The yoke joins the two ends of a 25 mm air piston and carries their push, 393 N either way, out through a 5 mm slot in the barrel to a slide. Measured with x from its middle and n from the bore axis out through the slot: plastic piston ends bear on it at x = ±41, each with a rib that reaches down to n = -7, is 3.2 mm thick at its tip and 3.7 mm at x = ±41, and is held by a 4 mm pin at x = ±36, n = -3; the barrel's outer face is at n = 20; and the slide has a pocket 28.1 mm long in x that must drive without forcing the piston sideways. Two bands pass through the yoke, one 9 mm wide between n = 4.7 and 9.5, the other 13 mm wide between 23.7 and 27.3. Plastic wedges 4.7 mm thick, which guide in the slot, hang on it by round 3.84 mm keys at x = ±10.8, n = 16.7, and a 12 x 6 x 3 mm switch magnet is bonded in below; 1,000 a year.

Backbone, blade and fork share one section, so I extrude it in 6061-T6, saw it to 82 mm, and mill away all but the middle 28 mm above n = 4.2. One piece has no joint to work loose. It is hard anodised.

The fork's legs are 3 mm thick and 14 mm apart, and stand on both sides of the outer band, so the push doesn't twist the blade. They fit the pocket closely in x and float across it. The inner band dives through a window 10 mm wide.

The blade is 4.2 mm thick, thinner than the wedges, so only plastic touches the slot. The key pockets open to opposite sides and leave 1.7 mm there. That section's modulus is about 300 mm³, and 393 N at the fork's tip, 10.3 mm out, bends it at about 13 MPa.

The body's 11.9 mm radius stays 0.6 mm off the bore.

CAD program (build123d, mm):

```python
"""Yoke. The piston's backbone, its blade and its fork, in one piece. The fork's legs drive the slide on both sides of the outer band,
so the blade isn't twisted; they are close in its pocket along the stroke, and float both ways across it.
x runs along the bore from the yoke's middle, y across the slot, and z is n, from the bore axis out through the slot."""

from math import radians, tan
from build123d import *

SLOT_ANGLE = 28  # above level, toward the front
SIDES = (-1, 1)
CATCH_W = 6
YOKE_L, YOKE_R, YOKE_W, YOKE_LOW, BLADE_L, BLADE_T, BLADE_ROOT = 82, 11.9, 21, -11.2, 28, 4.2, (4.3, 13.6)
WINDOW_W, WINDOW_N = 10, (4.2, 10)
RAMP_LOW = -7
RAMP_SLOT_W = 3.9
CROSS_PIN_AT = (36, -3)
CROSS_PIN_D = 4
FORK_W, FORK_GAP, FORK_N, FORK_TOP, FORK_LEAD = 20, 14, (20.6, 23.2), 27, 0.8
KEY_AT, KEY_D, KEY_NECK, KEY_FLOOR = (10.8, 16.7), 4, 2.6, 0.4
SWITCH_MAGNET = (12, 6, 3)  # magnetised along the bore: 4 and 7 mT in the barrel's two grooves for position switches


def outline(points):
    """A face through (u, v) corners; a third number rounds that corner."""
    with BuildSketch() as sketch:
        with BuildLine():
            Polyline(*[p[:2] for p in points], close=True)
        make_face()
        for u, v, *radius in points:
            if radius:
                fillet(sketch.vertices().sort_by_distance((u, v, 0))[0], radius[0])
    face = sketch.face()
    return face if face.normal_at().Z > 0 else -face


def box(u0, u1, v0, v1, *radius):
    return outline([(u0, v0, *radius), (u1, v0, *radius), (u1, v1, *radius), (u0, v1, *radius)])


def both_halves(half):
    """A symmetric outline from its half at u > 0, listed upward."""
    return outline(half + [(-u, *rest) for u, *rest in reversed(half)])


def facing(point, way):
    """The place whose z axis points that way."""
    return Location(Plane(origin=point, x_dir=(0, 1, 0) if way[0] else (1, 0, 0), z_dir=way))


def yoke_section():
    blade, half, gap, (under, over) = BLADE_T / 2, FORK_W / 2, FORK_GAP / 2, FORK_N
    with BuildSketch() as section:
        Circle(YOKE_R)
        add(box(-YOKE_W / 2, YOKE_W / 2, YOKE_LOW, YOKE_R), mode=Mode.INTERSECT)
        add(both_halves([(BLADE_ROOT[0], 0), (BLADE_ROOT[0], (YOKE_R**2 - BLADE_ROOT[0]**2) ** 0.5 - 0.1), (blade, BLADE_ROOT[1], 2),
                         (blade, under, 1), (half - 2, under, 0.5), (half, under + 2 / tan(radians(SLOT_ANGLE)), 0.5),
                         (half, FORK_TOP, 0.4), (gap, FORK_TOP, 0.4), (gap, over, 1)]))
        add(both_halves([(WINDOW_W / 2, WINDOW_N[0], 0.5), (WINDOW_W / 2, WINDOW_N[0] + 2.5, 1), (CATCH_W / 2, WINDOW_N[1], 1)]),
            mode=Mode.SUBTRACT)
        add(box(-RAMP_SLOT_W / 2, RAMP_SLOT_W / 2, RAMP_LOW - 0.3, WINDOW_N[0] + 1, 0.4), mode=Mode.SUBTRACT)
    return section.face()


def key_outline(side, play, end):
    """The round key by which a band wedge hangs in the blade."""
    x, n = KEY_AT
    with BuildSketch() as key:
        with Locations((side * x, n)):
            Circle(KEY_D / 2 - play)
        add(box(side * x, side * end, n - KEY_NECK / 2 + play, n + KEY_NECK / 2 - play))
    return key.face()


def magnet_pocket():
    length, wide, _ = SWITCH_MAGNET
    with BuildSketch() as pocket:
        SlotCenterToCenter(length + 0.2, wide + 0.2)
    return pocket.face()


with BuildPart() as yoke:
    extrude(Plane.YZ * yoke_section(), YOKE_L / 2, both=True)
    for side in SIDES:
        end = side * BLADE_L / 2
        extrude(Plane.XZ * outline([(end, WINDOW_N[0]), (side * YOKE_L, WINDOW_N[0]), (side * YOKE_L, FORK_TOP + 1),
                                    (end - side * (FORK_LEAD + 1), FORK_TOP + 1), (end, FORK_TOP - FORK_LEAD)]), YOKE_W, both=True, mode=Mode.SUBTRACT)
        # The keys' pockets open to opposite sides: each wedge keeps the blade off one wall of the slot
        extrude(Plane.XZ.offset(-side * KEY_FLOOR) * key_outline(side, 0, BLADE_L), BLADE_T, dir=(0, -side, 0), mode=Mode.SUBTRACT)
        with Locations(facing((side * CROSS_PIN_AT[0], 0, CROSS_PIN_AT[1]), (0, 1, 0))):
            Cylinder(CROSS_PIN_D / 2, YOKE_W, mode=Mode.SUBTRACT)
    extrude(Plane.XY.offset(YOKE_LOW) * magnet_pocket(), SWITCH_MAGNET[2], mode=Mode.SUBTRACT)

result = yoke.part
```
